Dust must not get round the filter of a small vacuum cleaner's bin. The filter's body is 110 x 34 mm with 2 mm corners. It hangs in an opening of 114.2 x 38.2 mm in a shelf 2 mm thick, centred, so a gap of 2.1 mm runs all round. The filter's flange rests on top of the shelf, and its body reaches 8 mm below the flange.

Close that gap. The fan pulls up to 6 kPa across it. The user lifts the filter out to clean it and puts it back, so the seal should come along with the filter and go in again with light pressure. The air is dry and dusty. One per machine, 50,000 a year.

The gap runs sideways round the filter, so the seal has to press outward. Soft foam does this with little force and takes up the tolerance of both neighbours.

I cut a closed frame from 3 mm sheet with a steel-rule die. Its opening is 110 x 34 mm, the size of the filter's body, to which it is glued just under the flange. The band is 3 mm wide. In the 2.1 mm gap it is squeezed by 30 per cent. The 3 mm thickness covers the shelf's 2 mm edge and leaves 1 mm below it. A frame in one piece has no joints to leak at the corners.

The part in build123d (millimetres):

```python
"""Filter gasket."""

from functools import cache
from build123d import *

DRAFT = 0.6
FILTER = (110, 34)
FOAM_T = 3


def outline(points, r=1.5, grow=0):
    turn = sum(a[0] * b[1] - a[1] * b[0] for a, b in zip(points, points[1:] + points[:1]))
    with BuildSketch() as sketch:
        Polygon(*(points if turn > 0 else points[::-1]), align=None)
        if r:
            fillet(sketch.vertices(), r)
        if grow:
            offset(amount=grow)
    return sketch.face()


def rect(x0, x1, y0, y1, r=1.5, grow=0):
    x0, x1, y0, y1 = min(x0, x1) - grow, max(x0, x1) + grow, min(y0, y1) - grow, max(y0, y1) + grow
    return outline([(x0, y0), (x1, y0), (x1, y1), (x0, y1)], r + grow if r else 0)


def panel(x, y, w, h, r=1.5, grow=0):
    return rect(x - w / 2, x + w / 2, y - h / 2, y + h / 2, r, grow)


def drafted(face, z0, z1, draft=DRAFT, on=Plane.XY):
    """The outline as it is at z0, narrowing toward z1."""
    way = (0, 0, abs(z1 - z0))
    solid = Solid.extrude_taper(face, way, draft) if draft else Solid.extrude(face, way)
    return (solid if z1 > z0 else solid.mirror(Plane.XY)).moved(on.location * Pos(0, 0, z0))


def pad(face, z0, z1, draft=DRAFT, on=Plane.XY, mode=Mode.ADD):
    add(drafted(face, z0, z1, draft, on), mode=mode)


def pocket(face, z0, z1, draft=DRAFT, on=Plane.XY):
    pad(face, z0, z1, draft, on, Mode.SUBTRACT)


def foam_frame(opening, thick):
    with BuildPart() as gasket:
        pad(panel(0, 0, *opening, 2, FOAM_T), 0, thick, 0)
        pocket(panel(0, 0, *opening, 2), 0, thick, 0)
    return gasket.part


@cache
def make_filter_gasket():
    return foam_frame(FILTER, FOAM_T)


result = make_filter_gasket()
```
